- Keeps a servomotor's front end turns from sparking over to a steel ring that lies close before them.
- Steel ring: flat face, 35 mm bore, 62 mm outside, with three open M3 threads on a 53 mm circle. The screws end 0.4 mm below the face.
- End turns: 0.88 mm from that face, between radius 23 and 32.4 mm.
- Outside the ring lies an earthed housing bore of 70 mm. Inside it a shaft collar of 23 mm turns at 3,000 rpm.
- 320 V link voltage; winding up to 145 °C.
- The disc must not touch the turns or come loose.
- 1,500 a year.

With 0.88 mm of air there is no room for a moulded shield, and air alone is too thin a margin between a 320 V winding and earthed steel. A film does it: 0.18 mm of PET faced with aramid paper, class F, stuck to the steel. It leaves 0.7 mm to the wires.

The outside is 66 mm, so the film stands 2 mm over the ring's edge and a spark would have to go round it. That still clears the housing's bore by 2 mm when the parts are put together. The bore is the ring's own 35 mm: the nearest wire is 5.5 mm further out, and nothing hangs towards the turning shaft.

The disc has no holes. It covers the threads too, as the screws stop short of it. It is a plain ring, cut on a steel-rule die.

CAD program (CadQuery, mm):

```python
"""Insulating disc."""

import cadquery as cq

RETAINER_ID = 35
DISC_OD = 66  # insulates the retainer from the front end turns
LINER_T = 0.18

disc = (
    cq.Workplane("XY")
    .circle(DISC_OD / 2)
    .circle(RETAINER_ID / 2)
    .extrude(LINER_T)
)

result = disc
```
